Inside a door lock, a swinging tumbler drops a catch behind the bolt, and a spring has to press that catch down with 2 to 4 N. The tumbler swings on a pillar whose foot, 9 mm across, is free from 16.7 to 23.5 mm off the door, where the case's face closes the room. Taking the pillar's axis as datum, the catch is 22.2 mm ahead and lifts by about 9°. The case's rear wall stands 6.5 mm behind the axis. The tumbler's upper plate lies 14.7 to 16.2 mm off the door and offers a 1.6 mm hole, 11.5 mm ahead and 0.4 mm below. A sliding bolt passes 14.3 mm off the door and must not be touched; under the hole it has a gate, 4.5 mm high, that stays open all along its travel. We build 60,000 locks a year, by hand.

The pillar's foot is a ready seat, so I use a torsion coil round it: 1 mm spring steel wire, 11 mm mean diameter, 3.3 turns, left-handed. Its 10 mm bore leaves 1 mm of play on the foot.

The rate is 206,000 × 1⁴ / (64 × 11 × 3.3), about 89 N mm per radian. Wound up 45° when fitted, it gives 70 N mm, or 3.1 N at the catch. Lifting the tumbler 9° raises that to about 3.8 N. The program draws the spring as fitted, so it must not be wound to that shape: free, it has 3.18 turns of 11.4 mm mean diameter, and its long leg stands 45° lower.

One leg, 6 mm long, simply leans on the rear wall, so the case needs no extra anchor. The other runs about 10 mm to the tumbler, then bends 90° and drops through the hole. Its end stops 14.5 mm off the door, through the plate but 0.2 mm short of the bolt. Only friction keeps the coil at that level: it can slide 0.8 mm down the foot, but the end then dips into the bolt's gate, about 0.8 mm clear of its edges.

The pitch of 1.6 mm keeps the turns apart, and the coil still ends above the tumbler's plate.

The part in CadQuery (millimetres):

```python
"""Tumbler spring, drawn as fitted: wound up by 45 degrees, not free.

Z is the pillar's axis, but runs toward the door, from the middle of the wall leg's wire, 22.8 mm off it.
X points to the rear wall, 5 degrees below level, and Y up.
PIVOT and HOOK_HOLE are places in the case, with X ahead and Y up.
"""

from math import acos, atan2, cos, degrees, hypot, radians, sin, sqrt
import cadquery as cq

WIDTH = 60
BACKSET = 35
SHEET = 1.5
REAR = BACKSET - WIDTH
PIVOT = (-17, 41)
FOLLOWER_Y = 81.5
HOOK_HOLE, HOOK_HOLE_D = (-5.5, 40.6), 1.6
TUMBLER_COIL = (1, 5.5, 1.6)
TUMBLER_TURNS = 3
TUMBLER_START = 185
CRANK = 3


def polar(r, angle):
    return r * cos(radians(angle)), r * sin(radians(angle))


def bearing(x, y, axis=(0, FOLLOWER_Y)):
    """Distance and direction of a point from an axis, here the pillar's."""
    return hypot(x - axis[0], y - axis[1]), degrees(atan2(y - axis[1], x - axis[0])) % 360


HOOK_R, HOOK_ANGLE = bearing(HOOK_HOLE[0], HOOK_HOLE[1] - (HOOK_HOLE_D - TUMBLER_COIL[0]) / 2, PIVOT)
WALL_LEG = (REAR + SHEET + TUMBLER_COIL[0] / 2 - PIVOT[0] - polar(TUMBLER_COIL[1], TUMBLER_START)[0]) / sin(radians(TUMBLER_START))
TUMBLER_SPRING = (TUMBLER_COIL, TUMBLER_TURNS * 360 + (HOOK_ANGLE - degrees(acos(TUMBLER_COIL[1] / HOOK_R)) - TUMBLER_START) % 360,
                  WALL_LEG, sqrt(HOOK_R**2 - TUMBLER_COIL[1] ** 2), CRANK)


def torsion_spring(coil, angle, first, second, crank=0):
    """A right-hand coil that rises from +X through angle, with two straight legs; the second may end in a crank."""
    wire, radius, pitch = coil
    way, knee = cq.Vector(*polar(1, angle + 90), 0), 1.5 * wire if crank else 0
    up = cq.Vector(0, 0, 1)

    turns = cq.Wire.makeHelix(pitch, pitch * angle / 360, radius).Edges()[0]
    start, end = turns.startPoint(), turns.endPoint()
    bend_start = end + way * (second - knee)
    edges = [
        cq.Edge.makeLine(cq.Vector(radius, -first, 0), start),
        turns,
        cq.Edge.makeLine(end, bend_start),
    ]
    if crank:
        bend_end = bend_start + (way + up) * knee
        edges.append(cq.Edge.makeTangentArc(bend_start, way, bend_end))
        edges.append(cq.Edge.makeLine(bend_end, bend_end + up * (crank - knee)))
    path = cq.Wire.assembleEdges(edges)

    return (
        cq.Workplane("ZX", origin=(radius, -first, 0))
        .circle(wire / 2)
        .sweep(path, transition="transformed")
    )


result = torsion_spring(*TUMBLER_SPRING).mirror("XZ")
```
